This flange joins a cryopump's vessel to the customer's gate valve. The valve has a plain flat face, 279.4 mm across, with eight 22 mm holes evenly spaced on 241.3 mm. Take that face as the datum. On the other side comes the vessel wall, a rolled tube of 203 mm outside and 199 mm inside, on the same axis and joined leak-tight. Keep its bore clear.

Our part carries the seal ring, which must not drop out when the pump is lifted off the valve. Atmosphere presses the joint together, with high vacuum inside. Stay under 18 mm thick so that the customer's bolts reach. Our lathe can't cut a groove in a flat face. We need 400 a year.

The bolt pattern and outside are given, so what I decide is the seal, the weld seat and the thickness. I turn it from a rolled ring of 304, which saves cutting out a solid disc.

The seal groove has to fit between the 199 mm bore and the bolt holes, which begin at 219.3 mm. I put it from 203.8 to 213.2 mm, 2.7 mm deep for a 3.5 mm cord, a squeeze of 23%. A ring of 200 mm bore is stretched about 2% over the inner wall, and that holds it in when the pump is lifted. The groove is milled, with the flange screwed down through pilot holes that are then opened to 22 mm.

At the back a socket of 203.4 mm, 7 mm deep, centres the shell for welding. Its 0.4 mm of play allows for a rolled tube. With 14 mm of thickness, 4.3 mm of depth remains between the two floors.

CAD program (build123d, mm):

```python
"""Inlet flange."""

from math import cos, radians, sin
from build123d import *

GROOVE = {1.5: (2.2, 1.15), 1.8: (2.4, 1.58), 2: (2.7, 1.5), 3: (4, 2.6), 3.5: (4.7, 2.7)}  # by cord: width, depth; 1.8 and 3 slide
INLET_RING = (205, 3.5)
WELD_PLAY = 0.4
INLET_D, INLET_T, INLET_PCD, INLET_HOLE, INLET_HOLES = 279.4, 14, 241.3, 22, 8  # ANSI 6 inch
SHELL_D = 203
SHELL_T = 2
SHELL_Z = 7


def polar(r, angle):
    return r * cos(radians(angle)), r * sin(radians(angle))


def circle_of(pcd, count, start=0):
    return [polar(pcd / 2, start + 360 * k / count) for k in range(count)]


INLET_AT = circle_of(INLET_PCD, INLET_HOLES, 180 / INLET_HOLES)


def up(z, x=0, y=0):
    return Location((x, y, z))


def down(z, x=0, y=0):
    return Location((x, y, z), (180, 0, 0))


def disc(d, z0, z1, mode=Mode.ADD):
    with Locations((0, 0, (z0 + z1) / 2)):
        Cylinder(d / 2, abs(z1 - z0), mode=mode)


def bore(d, z0, z1, at=((0, 0),)):
    with Locations(*at):
        disc(d, z0, z1, Mode.SUBTRACT)


def section(*points):
    """A half section from radii and heights, to be revolved."""
    return Face(Wire.make_polygon([(r, 0, z) for r, z in points]))


def band(d0, d1, z0, z1, mode=Mode.ADD):
    revolve(section((d0 / 2, z0), (d1 / 2, z0), (d1 / 2, z1), (d0 / 2, z1)), Axis.Z, mode=mode)


def face_groove(ring, face):
    width, depth = GROOVE[ring[1]]
    with Locations(face * up(-depth)):
        add(make_tube(sum(ring) + width, sum(ring) - width, depth), mode=Mode.SUBTRACT)


def rims(builder, d, *heights):
    return [e for e in builder.edges().filter_by(GeomType.CIRCLE)
            if abs(e.radius - d / 2) < 1e-4 and any((e.arc_center - Vector(0, 0, z)).length < 1e-4 for z in heights)]


def make_tube(d, inside, length):
    with BuildPart() as tube:
        band(inside, d, 0, length)
    return tube.part


with BuildPart() as flange:
    band(SHELL_D - 2 * SHELL_T, INLET_D, 0, INLET_T)
    chamfer(rims(flange, INLET_D, 0, INLET_T), 1)
    bore(SHELL_D + WELD_PLAY, SHELL_Z, INLET_T)
    bore(INLET_HOLE, 0, INLET_T, INLET_AT)
    face_groove(INLET_RING, down(0))

result = flange.part
```
